The motor driver's housing is two aluminium sheets, 1 mm thick, standing face to face. Along their lower half, four bolts pass through a stack of other parts that sets the inner faces 62.4 mm apart. Along the top edge there is nothing between them, and an M4 × 75 bolt near each upper corner would pull the sheets together. Design what goes on those two bolts.

With the rotor axis as datum, the bolts lie 175 and 455 mm out. A heat sink begins at 190 mm, so keep within 12 mm of the bolt's centre. Each bolt is tightened to about 1 kN. Rotor vibration is constant, and the part is seen from outside. Four housings need eight pieces.

A plain tube on the bolt keeps the sheets at their distance and lets the bolt be tight, which it must be under vibration.

Its length is the stack's, 62.4 mm, so the sheets stay parallel from bottom to top. I saw it from 6061-T6 tube, 7.5 mm outside with a 1.5 mm wall. The 4.5 mm bore passes the M4 bolt with 0.25 mm all round, so the tube stays centred without a fit.

The ring of metal is π/4 × (7.5² − 4.5²) = 28 mm², and 1 kN presses it at 35 MPa. It ends 11 mm short of the heat sink. Threads in the tube would save a nut but add tapping, and the through bolt is needed at the other places anyway.

The model, in FreeCAD:

```python
"""Housing stay."""

import FreeCAD as App
import Part
from FreeCAD import Vector

ARM_T = 1.2
ARM_GAP = 20
SPACER = (7.5, 1.5)
HOUSING_HALF = ARM_GAP * 1.5 + ARM_T


def bush(bore, outside, length):
    outer = Part.makeCylinder(outside / 2, length)
    return outer.cut(Part.makeCylinder(bore / 2, length))


def round_tube(section, length):
    return bush(section[0] - 2 * section[1], section[0], length)


def make_housing_stay():
    return round_tube(SPACER, 2 * HOUSING_HALF)


result = make_housing_stay()
Part.show(result)
```
